Design the fixed support that carries a prosthetic middle finger beside the wearer's knuckle, 50 a year.

Datum: the knuckle axis; x toward the fingertip, z toward the palm, y across.

- It lies against a plate at z = -10.1 and is held through two 2.6 mm holes at x = -29.5, y = ±5.6. The plate bears it as far forward as x = -23.5; a wall stands at x = -32.8.
- It carries two pivot lugs with outer faces 26 mm apart. They reach from z = -3.2 to 10.7 and end in front at x = 2.5.
- The finger lands on its front at x = 4.5, straight and fully bent.
- Between the lugs, keep 23 mm free for stump and links, right up to the palm side. A link 22.6 mm wide is lowered in from there, and turns about x = -0.5, z = 7.5. Fully bent, its back slants from x = -10.9 at z = 13.2 to x = -9.1 at z = 20.2; any tie must stay behind it, and above z = 14 to clear the stump.
- The two sides must not spread.
- Neighbouring fingers leave 28 mm of width.
- Load: 89 N toward +z at the knuckle, plus 0.53 N m that adds to it at the plate.
- Sweat.

The bending moment decides this part. At the plate's front edge it is 89 × 23.5 + 530, about 2.6 N m, shared by two arms. At 3.2 mm wide and 2 mm thick each has a section modulus of 2.13 mm³, so the stress is about 615 MPa. Soft stainless would yield. I cut the blank from 420 sheet by laser, bend it soft and harden it afterwards.

The inside bend radius is 3 mm, one and a half times the sheet. The arms narrow to 1.5 mm before they sweep up into the legs, because the lugs and links need the room inside. The moment has dropped to 1.06 N m there, and the stress is 532 MPa.

On the palm side the strips run back into a loop, butt-welded in its middle. It ties the legs together yet leaves the front open, so the link can be lowered between them. Its cross strip begins at x = -10 and z = 18.2, and clears the fully bent link by 0.4 mm. The total width is 26 mm.

The part in FreeCAD (millimetres):

```python
"""Middle frame."""

import math

import FreeCAD as App
import Part
from FreeCAD import Vector

SHEET = 2.0
BEND_R = 1.5 * SHEET
BEND_OUT = BEND_R + SHEET
NOOK = 0.5
FRAME_BOTTOM = -12.1
FRAME_FRONT = 4.5
KNEE = FRAME_FRONT - BEND_OUT  # where arm and loop sweep round into the leg
STRIP = 1.5  # width of legs and loop, and thickness of the lugs
ARM_WIDTH = 3.2
ARM_STEP = -7.5
STEP_RUN = 1.5
ARM_NOOK = 1.0
HEEL_ROUND = 1.5
LOOP_ROUND = 2.5
BASE_HOLES = 0.43  # apart, as a part of the frame's width
EYELET_HOLE = 2.6

width = 26
arm = 37
bar = 6.0
loop = 16
top = 20.2
half = width / 2


def both_sides(side):
    return side + [(x, -y, *radius) for x, y, *radius in reversed(side)]


def outline(points):
    """A polygon face in XY; a point (x, y, r) is a rounded corner."""
    corners = [Vector(p[0], p[1], 0) for p in points]
    pieces = []
    for i, point in enumerate(points):
        corner = corners[i]
        if len(point) == 2:
            pieces.append([corner])
            continue
        r = point[2]
        before = (corners[i - 1] - corner).normalize()
        after = (corners[(i + 1) % len(corners)] - corner).normalize()
        angle = before.getAngle(after) / 2
        setback = r / math.tan(angle)
        middle = (before + after).normalize() * (r / math.sin(angle) - r)
        pieces.append([corner + before * setback, corner + middle, corner + after * setback])

    edges = []
    for i, piece in enumerate(pieces):
        if len(piece) == 3:
            edges.append(Part.Arc(*piece).toShape())
        start, end = piece[-1], pieces[(i + 1) % len(pieces)][0]
        # A round may use up the whole straight
        if (end - start).Length > 1e-6:
            edges.append(Part.LineSegment(start, end).toShape())
    return Part.Face(Part.Wire(edges))


def frame_base():
    """A flat U: the bar, and two arms that step in to the width of the legs."""
    rear = FRAME_FRONT - arm
    step = max(ARM_STEP, rear + bar + 2 * ARM_NOOK)
    face = outline(both_sides([
        (rear, half, HEEL_ROUND),
        (KNEE, half),
        (KNEE, half - STRIP),
        (step + STEP_RUN, half - STRIP, ARM_NOOK),
        (step, half - ARM_WIDTH, NOOK),
        (rear + bar, half - ARM_WIDTH, ARM_NOOK),
    ]))
    face.translate(Vector(0, 0, FRAME_BOTTOM))
    base = face.extrude(Vector(0, 0, SHEET))
    for side in (1, -1):
        at = Vector(rear + bar / 2, side * width * BASE_HOLES / 2, FRAME_BOTTOM - 1)
        base = base.cut(Part.makeCylinder(EYELET_HOLE / 2, SHEET + 2, at))
    return base


def frame_loop():
    rear = FRAME_FRONT - loop
    face = outline(both_sides([
        (rear, half, LOOP_ROUND),
        (KNEE, half),
        (KNEE, half - STRIP),
        (rear + STRIP, half - STRIP, LOOP_ROUND - STRIP),
    ]))
    face.translate(Vector(0, 0, top - SHEET))
    return face.extrude(Vector(0, 0, SHEET))


def frame_leg():
    """The leg on the +y side, with the bends at its ends."""
    face = outline([
        (KNEE, FRAME_BOTTOM),
        (FRAME_FRONT, FRAME_BOTTOM, BEND_OUT),
        (FRAME_FRONT, top, BEND_OUT),
        (KNEE, top),
        (KNEE, top - SHEET),
        (FRAME_FRONT - SHEET, top - SHEET, BEND_R),
        (FRAME_FRONT - SHEET, FRAME_BOTTOM + SHEET, BEND_R),
        (KNEE, FRAME_BOTTOM + SHEET),
    ])
    face.rotate(Vector(0, 0, 0), Vector(1, 0, 0), 90)
    face.translate(Vector(0, half, 0))
    return face.extrude(Vector(0, -STRIP, 0))


leg = frame_leg()
other_leg = leg.mirror(Vector(0, 0, 0), Vector(0, 1, 0))

result = frame_base().multiFuse([leg, other_leg, frame_loop()]).removeSplitter()
Part.show(result)
```
